The battery of a survey boat lies under the hatch with its speed controllers beside it. This part carries them all. The datum is below the battery's middle, on top of two lengthwise beams; y runs aft.
- Beams: 10 mm wide, 29 mm either side. Screws of 3.5 mm go down into them at y = ±113. Notches in their tops at y = ±80, 30 mm long and 4 mm deep, let the straps pass under this part.
- Battery: 90 x 210 x 110 mm, 4.2 kg, on a 2 mm mat, held by two 25 mm straps at y = ±80 that pass below it.
- Chocks: one at each end of the battery, 12 mm thick, held on this part by the same 3.5 mm screws. Their ears lie 18 mm along the battery's sides, 0.5 mm clear of it.
- On each side, 52 mm up and 67.5 mm out: a speed controller on M3 screws at y = -57 and 15, and a fuse holder at 37 and 89.
- Two M5 pillars at y = 109, 69 mm out, also 52 mm up. They bear half of a 5 kg instrument; reckon with three times its weight.
- All screws are driven from above.
- Damp air, some salt. 150 a year.

Floor and shelves at two heights suggest several pieces, but one folded sheet gives both, with the holes cut before bending. I use 2 mm aluminium 5052, which folds without cracking, and anodise it.

The floor is a channel 116 mm wide with 16 mm lips for stiffness. Over most of its length each side rises on to 52 mm and folds outward to a ledge that ends 77 mm from the middle. The controllers lie there beside the battery and can be reached from above.

A pillar carries 37 N at three times the load. It stands 12 mm outside the wall, and over some 30 mm of ledge that is about 22 MPa. Clinched nuts take the M3 and M5 threads, since 2 mm of aluminium is too thin to tap.

The straps pass through slots in the floor right against the battery's sides, so they pull straight down. But ears of 18 mm on the chocks stand in the way of 5 mm of each strap's width, and leave 0.5 mm there for webbing of 1.5. The beams' notches let a strap move by only 2.5 mm, so the slots stay at y = ±80, and I ask the chocks' designer to shorten the ears to 11 mm. They then begin at y = ±94.5, 2 mm clear of the straps and 1.25 mm clear of the slots.

The part in build123d (millimetres):

```python
"""Tray. Each side rises to a ledge under the open hatch, which carries a speed controller, its fuse and a pillar for the instrument.

y is counted as in the boat: the datum below the battery's middle lies at y = 283. z is 0 on the beams.
"""

from build123d import *

SIDES = (1, -1)  # port, starboard
STRINGER_X = 29
TRAY_W, TRAY_Y, TRAY_T, TRAY_R, TRAY_H, LIP_H = 116, (158, 402), 2, 2, 52, 16
LEDGE_X, LEDGE_Y, WALL_WINDOW, WALL_WINDOWS_Y, WALL_WINDOW_H = 77, (216, 400), (64, 22), (262, 342), 26
ESC_X = 67.5
ESC_Y = 262
ESC_HOLES = 72
BRANCH_FUSE_Y = 346
BRANCH_FUSE_HOLES = 52
BATTERY = (90, 210, 110)
BATTERY_Y = 283
STRAP_Y = (203, 363)
STRAP_W = 25
STRAP_T = 1.5
TRAY_WINDOW = (44, 120, 20)
PILLAR_X = 69
PILLAR_Y = 392
CHOCK_SCREW = 113
TRAY_SCREW_Y, TRAY_HOLE_D = (BATTERY_Y - CHOCK_SCREW, BATTERY_Y + CHOCK_SCREW), 4


def corners(size, y=0):
    """Four points, so far apart across and along."""
    return [(a * size[0] / 2, y + b * size[1] / 2) for b in (-1, 1) for a in SIDES]


TRAY_SCREWS = [(side * STRINGER_X, y) for y in TRAY_SCREW_Y for side in SIDES]
ESC_SCREWS = corners((2 * ESC_X, ESC_HOLES), ESC_Y)
BRANCH_FUSE_SCREWS = corners((2 * ESC_X, BRANCH_FUSE_HOLES), BRANCH_FUSE_Y)
PILLARS = [(side * PILLAR_X, PILLAR_Y) for side in SIDES]
CLINCH_HOLE = {3: 4.2, 4: 5.4, 5: 6.4}
LEDGE_HOLES = [(CLINCH_HOLE[3], ESC_SCREWS + BRANCH_FUSE_SCREWS), (CLINCH_HOLE[5], PILLARS)]


def plain_floor(width, fore, aft):
    """A flat so wide; y as in the boat."""
    with BuildSketch() as floor, Locations((0, fore)):
        Rectangle(width, aft - fore, align=(Align.CENTER, Align.MIN))
    return floor.sketch


def tray_floor(width):
    with BuildSketch() as floor:
        add(plain_floor(width, *TRAY_Y))
        with Locations([(side * (BATTERY[0] + STRAP_T) / 2, y) for y in STRAP_Y for side in SIDES]):
            SlotOverall(STRAP_W + 1.5, STRAP_T + 0.7, rotation=90, mode=Mode.SUBTRACT)
        with Locations(TRAY_SCREWS):
            Circle(TRAY_HOLE_D / 2, mode=Mode.SUBTRACT)
        with Locations((0, BATTERY_Y)):
            RectangleRounded(*TRAY_WINDOW, mode=Mode.SUBTRACT)
    return floor.sketch


def channel(floor, fore, aft, high):
    """That floor with both sides folded up."""
    flat = TRAY_W - 2 * (TRAY_R + TRAY_T)
    with BuildPart() as folded:
        with BuildSketch(Plane.XZ.offset(-fore)) as section:
            Rectangle(TRAY_W, high, align=(Align.CENTER, Align.MIN))
            fillet(section.vertices().group_by(Axis.Y)[0], TRAY_R + TRAY_T)
            with Locations((0, TRAY_T)):
                RectangleRounded(TRAY_W - 2 * TRAY_T, 2 * high, TRAY_R, align=(Align.CENTER, Align.MIN), mode=Mode.SUBTRACT)
            Rectangle(flat, 2 * high, mode=Mode.SUBTRACT)
        extrude(amount=fore - aft)
        extrude(floor(flat), TRAY_T)
    return folded.part


(fore, aft), wall, knee = LEDGE_Y, TRAY_W / 2, TRAY_H - TRAY_T - TRAY_R
with BuildPart() as ledge:
    with Locations((wall, fore, LIP_H)):
        Box(TRAY_T, aft - fore, knee - LIP_H, align=(Align.MAX, Align.MIN, Align.MIN))
    revolve(ledge.faces().sort_by(Axis.Z)[-1], Axis((wall + TRAY_R, 0, knee), (0, 1, 0)), 90)
    extrude(ledge.faces().sort_by(Axis.X)[-1], LEDGE_X - wall - TRAY_R)
with BuildPart() as tray:
    add([channel(tray_floor, *TRAY_Y, LIP_H), ledge.part, ledge.part.mirror(Plane.YZ)])
    with BuildSketch(Plane.YZ), Locations([(y, WALL_WINDOW_H) for y in WALL_WINDOWS_Y]):
        SlotOverall(*WALL_WINDOW)
    extrude(amount=wall, both=True, mode=Mode.SUBTRACT)
    for d, places in LEDGE_HOLES:
        with Locations([(x, y, TRAY_H) for x, y in places]):
            Hole(d / 2, TRAY_T)

result = tray.part
```
